The electronics box on an exoskeleton's back needs a removable rear cover. From the middle of its lower edge the box is 140 mm wide and 190 mm high, with a bay out to 90 mm on one side between heights 8 and 150. Threads for M2.5 stand at ±22 and ±66 mm, at heights 4 and 186, and at ±66 mm, at heights 32 and 157. Outside sit an inertial sensor (M3 at ±16 mm, heights 110.5 and 159.5, lead entering at height 86) and a stop button's housing centred at 70 and 79 (M3 at ±14.5 and ±26.5 mm from there, wires on its centre). The button gets slapped. Inside, an 80 x 30 mm foam pad at height 29 presses on the battery. Ten covers are needed a year, for dry use.

A flat cover with many holes suits sheet, cut without tooling. Phenolic laminate is stiff, light and non-conducting, which matters next to a battery and open boards. One set-up drills, pockets and routs it, all from the inner face.

It follows the box's outline with 2 mm corners and is 2 mm thick. Twelve 2.9 mm holes meet the box's threads.

Five pockets 0.8 mm deep take about 10 g off the inside. They stay away from the foam pad, the button and the sensor's nuts, so the full 2 mm remains where something presses or clamps.

The sensor's lead has a 9 mm hole for a grommet, which keeps the cut edge off the cable. The button's wires have a 12 mm hole, covered by the button's housing. Apart from these two and the screws' holes the cover is closed, because a dropped M2.5 screw, 4.7 mm across its head, can fall through even a 5 mm slot in among the open boards.

CAD program (build123d, mm):

```python
"""Lid."""

from functools import cache
from build123d import *

UP = (0, 0, 1)
CUT = Mode.SUBTRACT
CLEAR = {2.5: 2.9, 3: 3.4, 4: 4.5, 5: 5.5}
BOX_HALF = 70
BOX_H = 190
LID_T = 2
POD_Y, POD_Z = 90, (8, 150)
LID_SCREWS = [(y, z) for y in (-66, -22, 22, 66) for z in (4, 186)] + [(y, z) for y in (-66, 66) for z in (32, 157)]
STOP_AT = (70, 79)
STOP_SCREWS = [(y, z) for y in (-14.5, 14.5) for z in (-26.5, 26.5)]
IMU_HOLES = (32, 49)
IMU_Z = 135
IMU_SCREWS = [(x * IMU_HOLES[0] / 2, y * IMU_HOLES[1] / 2) for x in (-1, 1) for y in (-1, 1)]


def on_z(z, points):
    return [(x, y, z) for x, y in points]


def moved(points, by):
    return [(u + by[0], v + by[1]) for u, v in points]


def rect(us, vs, corner=0, mode=Mode.ADD):
    size = abs(us[1] - us[0]), abs(vs[1] - vs[0])
    with Locations((sum(us) / 2, sum(vs) / 2)):
        RectangleRounded(*size, corner, mode=mode) if corner else Rectangle(*size, mode=mode)


def shape(*corners, mode=Mode.ADD):
    turning = sum(p[0] * q[1] - q[0] * p[1] for p, q in zip(corners, corners[1:] + corners[:1]))
    Polygon(*(corners if turning > 0 else corners[::-1]), align=None, mode=mode)


@cache
def turned(*profile):
    """A solid of revolution about z through (radius, z)."""
    return Solid.revolve(Face(Wire.make_polygon([(r, 0, z) for r, z in profile])), 360, Axis.Z)


def bore(points, way, *steps, lead=0):
    """Stepped holes in a face that looks along way; each step is (diameter, depth from the face)."""
    profile, top = [(0, 0)], 0
    for d, depth in steps:
        profile += [(d / 2 + lead, 0), (d / 2, -lead)] if lead and not top else [(d / 2, top)]
        profile.append((d / 2, top := -depth))
    with Locations(*[Plane(p, z_dir=way) for p in points]):
        add(turned(*profile, (0, top)), mode=CUT)


def box_outline(inset=0):
    pod = [(BOX_HALF - inset, POD_Z[0] + inset), (POD_Y - inset, POD_Z[0] + inset), (POD_Y - inset, POD_Z[1] - inset), (BOX_HALF - inset, POD_Z[1] - inset)]
    return [(inset - BOX_HALF, inset), (BOX_HALF - inset, inset), *pod, (BOX_HALF - inset, BOX_H - inset), (inset - BOX_HALF, BOX_H - inset)]


LID_IMU_SCREWS = moved(IMU_SCREWS, (0, IMU_Z))
LID_CABLE_HOLES = [((0, IMU_Z - 49), 9), (STOP_AT, 12)]
LID_POCKET_DEPTH, LID_POCKETS = 0.8, [((-60, -24), (52, 112)), ((-60, -24), (116, 180)), ((24, 60), (120, 180)), ((-20, 20), (52, 76)), ((-11, 11), (98, 153))]


@cache
def make_lid():
    """Lies flat: x across the back, y up, z rearward."""
    with BuildPart() as lid:
        with BuildSketch() as outline:
            shape(*box_outline())
            fillet(outline.vertices(), 2)
        extrude(amount=LID_T)
        with BuildSketch():  # pockets inside, away from the battery's pad and the stop button
            for ys, zs in LID_POCKETS:
                rect(ys, zs, 6)
        extrude(amount=LID_POCKET_DEPTH, mode=CUT)
        bore(on_z(LID_T, LID_SCREWS), UP, (CLEAR[2.5], LID_T))
        bore(on_z(LID_T, LID_IMU_SCREWS + moved(STOP_SCREWS, STOP_AT)), UP, (CLEAR[3], LID_T))
        for centre, d in LID_CABLE_HOLES:
            bore(on_z(LID_T, [centre]), UP, (d, LID_T))
    return lid.part


result = make_lid()
```
